Each front lens of a pair of opera glasses, weighing 10.6 g, sits in an adjusting ring of 30.95 mm outside diameter, which is turned to line up the two pictures and must then be clamped without moving. Design the part that clamps it from the front. The surrounding cell has a 32 x 0.5 mm inside thread, and its front edge stands 2.08 mm ahead of the adjusting ring's face. That face has two 1 mm spanner holes on a 28.2 mm circle, which must stay reachable while the clamp is fitted loosely, and the lens needs 25 mm clear. Two go in each pair, so 800 a year.

The spanner holes set the bore. Their outer edges lie on a 29.2 mm circle, so a 29.4 mm bore leaves them open and still bears on the outer 0.8 mm of the adjusting ring. It is also well clear of the light.

Outside is the 32 x 0.5 mm thread. At 2 mm thick the ring has more than three turns engaged and finishes just inside the cell's edge. A 0.3 mm chamfer on the leading edge starts the fine thread.

There is no room for a head or a knurl, so two slots across the front face, 1 mm wide and 0.5 mm deep, take a flat spanner that leaves the middle open for the pin spanner. I turn it from free-cutting C360 brass, which takes a clean fine thread on a 1.3 mm wall.

CAD program (CadQuery, mm):

```python
"""Objective ring."""

import cadquery as cq

CHAMFER = 0.3
OBJECTIVE_RING_THREAD, OBJECTIVE_RING_BORE, RING_H, KEY_SLOT, KEY_SLOT_DEPTH = 32, 29.4, 2, 1, 0.5   # retainer with spanner slots

thread = OBJECTIVE_RING_THREAD
bore = OBJECTIVE_RING_BORE

r = thread / 2
piece = (
    cq.Workplane("XZ")
    .polyline([(bore / 2, 0), (r - CHAMFER, 0), (r, CHAMFER), (r, RING_H), (bore / 2, RING_H)])
    .close()
    .revolve(360, (0, 0), (0, 1))
)
slots = cq.Workplane("XY", origin=(0, 0, RING_H)).box(KEY_SLOT, 2 * thread, 2 * KEY_SLOT_DEPTH)

result = piece.cut(slots)
```
